The battery lid of a survey drone is held at its rear by one screw, which the user turns by hand at every battery change.

Requirements, measured down from the seat in the lid:
- The lid is 1.6 mm thick under the seat, with a 3.4 mm hole. Above the seat is a recess 6.4 mm across and 2 mm deep, open to the outside.
- The fixed M3 thread starts 3.2 mm down and is 4 mm long. Its hole runs right through and opens 9 mm down.
- Between lid and thread is a pocket 7.4 mm across and 1.6 mm deep.
- The lid's foam seal pulls on the screw with about 20 N.
- The screw must stay with the lid when undone, lift it, and serve as its handle.
- A compass sits 53 mm away, so keep magnetic metal to a minimum.
- Outdoor use, 24 a year.

A bought steel thumb screw would put a lump of magnetic metal beside the compass. This one is turned from 7075 bar and anodised.

The head is 5.6 mm across, so it enters the 6.4 mm recess, and 14 mm tall, so 12 mm stand above the skin for the fingers.  The M3 shank is 8 mm long, which fills the 4 mm thread and ends 1 mm short of the hole's open end.

A groove 2.3 mm in diameter starts 1.7 mm under the head, just below the lid. A small retaining clip there keeps the screw captive, and as the screw is undone the clip pushes the lid up off its seal. The clip turns in the pocket under the lid. The groove is the weakest section, at 4.2 mm², and 20 N gives only 5 MPa there.

The model, in OpenSCAD:

```openscad
// Hatch screw.

$fn = 96;

hatch_screw = [[0, -8], [1.1, -8], [1.5, -7.6], [1.5, 0], [2.8, 0], [2.8, 14], [0, 14]];
clip_groove = [2.3, -2.4, -1.7];  // for a DIN 6799 clip: the screw lifts the hatch as it is undone, and is then its handle

d = clip_groove[0];
z0 = clip_groove[1];
z1 = clip_groove[2];

rotate_extrude()
    difference() {
        polygon(hatch_screw);
        translate([d / 2, z0])
            square([1, z1 - z0]);
    }
```
